Ball studs with a 1 in 8 taper have to be held in a forged aluminium steering knuckle. We need the insert that goes between. The knuckle's lug is 22 mm thick with a 19 mm bore through it. Measured from the lug's top face, the stud's taper is 15.5 mm in diameter 2 mm above it and 13 mm at 18 mm below it. A flanged M12 nut pulls the stud down with up to 25 kN and must bear on the lug's far face, not on the insert. The joint sees road salt and reversing loads, and the stud must come out again for service. Each knuckle takes two, for 80,000 a year.

Without the insert the taper would wedge straight into soft aluminium and work loose. C45 steel, zinc plated, gives it a hard seat that survives being taken apart.

The stud's pull tries to draw the seat through the lug. A rim 24 mm across and 2 mm thick stops it: 25 kN on the ring outside the 19 mm bore, 169 mm², is about 150 MPa, which 6061-T6 aluminium carries. The body is 0.05 mm over the bore, a light press that holds it until the stud is in, with a chamfered lead-in.

The lower end stops 1 mm inside the lug, so the nut always lands on aluminium and keeps pulling on the taper. Inside the lug the wall is thinnest at the top, 1.9 mm, where the aluminium backs it.

It is turned from bar, and the taper is bored in a second chucking.

The model, in CadQuery:

```python
"""Upper seat. The origin is the ball's centre, on the stud's axis, 26 mm above the lug's top face; z points up."""

import cadquery as cq

LIGHT_PRESS = 0.05
TAPER_TOP, TAPER_END, LUG_TOP, LUG_BOTTOM = -24, -44, -26, -48
neck, small, seat = 15.5, 13, 19

r, rim = (seat + LIGHT_PRESS) / 2, seat / 2 + 2.5

result = (
    cq.Workplane("XZ")
    .polyline([
        (neck / 2, TAPER_TOP),
        (rim, TAPER_TOP),
        (rim, LUG_TOP),
        (r, LUG_TOP),
        (r, LUG_BOTTOM + 2.5),
        (r - 0.5, LUG_BOTTOM + 1),
        (small / 2, LUG_BOTTOM + 1),
        (small / 2, TAPER_END),
    ])
    .close()
    .revolve(360, (0, 0, 0), (0, 1, 0))
)
```
